This rotor holds two pins of a mains inlet; half a turn swaps them and reverses the motor. Datum: its axis, top of the support plate at z = 0.

- Plate: 23 mm hole. Stops 2.4 mm square and 1.4 mm high at (±14.1, -2.4) allow 180 degrees.
- Inlet body: 25.6 mm bore from z = 1.6 up, sealed to the rotor by a 23 x 1.5 mm O-ring.
- Cap: 25.2 mm across, underside at z = 3.6.
- Pins at (±7.8, 0): 6.5 mm across, lower ends at z = -7. Wires enter from below, M3 screws from the outer sides at z = -4.
- Lock on the axis: 6 mm plunger, foot moving from z = 1.8 to 0, on a 3.5 mm spring.
- 40 N down on a pin.
- Rain above, live terminals below: watertight, insulating, self-extinguishing.
- 50,000 a year.

Water stands on one side of this piece and 400 V terminals lie on the other, yet it has to turn. So nothing in it may be an open passage. I mould it in PA6 V0.

The lock's pocket is blind, with a floor at z = 0 that also ends the lock's push; a 2.4 mm peg centres the spring. The pins' pockets start at 6.45 mm and narrow, so the 6.5 mm pins close them. Each ends in a ledge that takes the 40 N, and a side window below the flange admits the terminal screw.

The O-ring sits on a 23.3 mm seat. In the 25.6 mm bore that leaves (25.6 - 23.3) / 2 = 1.15 mm, a squeeze of 23%. The flange is one side of its groove and the cap the other, so the ring slips on without stretching over an edge.

The 25.2 mm flange rests on the plate, round the 23 mm hole. Its lug, 2.4 mm wide, stands out 2 mm and meets the stops after half a turn.

The part in build123d (millimetres):

```python
"""Rotor. Its axis is x = y = 0; the top of the support plate, z = 0 in the brief, is at z = 65.6 here."""

from math import cos, radians, sin
from build123d import *

DRAFT = 0.6
PLAY, PRESS = 0.2, 0.1
CUT = Mode.SUBTRACT
ORING_GROOVE = 1.15
PIN_CIRCLE = 26.5
PIN_D = 5
COLLAR_STEP = 1.5
TAIL_L = 12
TAIL_D = PIN_D + COLLAR_STEP
POCKET_MOUTH = TAIL_D - PRESS / 2
GRUB_D = 3
SLEEVE_WALL, SLEEVE_END, WIRE_ENTRY = 1.4, 57.1, 4.5
PLATE_TOP = 65.6
SOCKET_MOUTH = 67.2
COLLAR_TOP = 70.6
ROTOR_D, ROTOR_FLANGE, ROTOR_FLOOR, ROTOR_TOP, LUG_W = 22.4, 25.2, 65.6, 69.2, 2.4
SOCKET_D = 25.6
SEAL_W = 1.8
LOCK_D = 6


def polar(r, angle):
    return r * cos(radians(angle)), r * sin(radians(angle))


PINS = {net: polar(PIN_CIRCLE / 2, 90 + 72 * k) for k, net in enumerate(["PE", "L1", "L2", "L3", "N"])}
ROTOR_PINS = [(PINS[net][0], 0) for net in ("L2", "L3")]


def block(w, h, r, z0, z1, at=((0, 0),), taper=DRAFT, mode=Mode.ADD, plane=Plane.XY):
    """Rounded rectangles at z0, narrowing by the draft toward z1."""
    with BuildSketch(plane.offset(z0)) as outline:
        with Locations(*at):
            RectangleRounded(w, h, r) if r else Rectangle(w, h)
    draw(outline.sketch, z1 - z0, taper, mode, plane)


def post(d, z0, z1, at=((0, 0),), taper=DRAFT, mode=Mode.ADD, plane=Plane.XY):
    """Circles at z0, narrowing by the draft toward z1."""
    with BuildSketch(plane.offset(z0)) as outline:
        with Locations(*at):
            Circle(d / 2)
    draw(outline.sketch, z1 - z0, taper, mode, plane)


def hole(d, z0, z1, at=((0, 0),), plane=Plane.XY):
    post(d, z0, z1, at, 0, CUT, plane)


def draw(sketch, height, taper=DRAFT, mode=Mode.ADD, plane=Plane.XY):
    """A sketch, extruded with draft."""
    way = plane.z_dir * (1 if height > 0 else -1)
    for face in sketch.faces():
        with BuildPart() as prism:
            extrude(face, abs(height), way)
            if taper:
                draft(prism.faces().filter_by(plane, reverse=True), Plane(face.center(), z_dir=way), taper)
        add(prism.part, mode=mode)


def outward(x):
    return 1 if x > 0 else -1


def terminal_pockets(top, window, at):
    """Each pin stands on a ledge, which takes the coupler's push; its wire enters from below, its screw by a window."""
    post(POCKET_MOUTH, top, COLLAR_TOP - TAIL_L, at, mode=CUT)  # tight throughout; the window lets its narrow end spring
    hole(WIRE_ENTRY, SLEEVE_END, top, at)
    block(TAIL_D, GRUB_D + 0.5, 0, SLEEVE_END, window, [(x + outward(x) * TAIL_D / 2, y) for x, y in at], mode=CUT)


sleeve, gland = TAIL_D + 2 * SLEEVE_WALL, ROTOR_TOP - SEAL_W
with BuildPart() as rotor:
    post(sleeve, PLATE_TOP, SLEEVE_END, ROTOR_PINS)
    post(sleeve, PLATE_TOP, ROTOR_FLOOR - SLEEVE_WALL)
    post(ROTOR_D + PLAY, PLATE_TOP, SLEEVE_END, mode=Mode.INTERSECT)
    post(ROTOR_FLANGE, PLATE_TOP, gland)
    post(SOCKET_D - 2 * ORING_GROOVE, gland, ROTOR_TOP)  # seat of the O-ring, which the cap keeps on
    block(3.4, LUG_W, 0, PLATE_TOP, SOCKET_MOUTH - PLAY, [(ROTOR_FLANGE / 2 + 0.3, 0)], 0)  # stop lug
    block(10, 4, 1.8, PLATE_TOP, gland, [(0, j * (sleeve / 2 + 2.4)) for j in (-1, 1)], mode=CUT)
    post(LOCK_D + 2 * PLAY, ROTOR_TOP, ROTOR_FLOOR, mode=CUT)  # the lock's pocket is blind, so no water passes
    post(2.4, ROTOR_FLOOR, ROTOR_FLOOR + 2)  # spring peg
    terminal_pockets(ROTOR_TOP, PLATE_TOP, ROTOR_PINS)

result = rotor.part
```
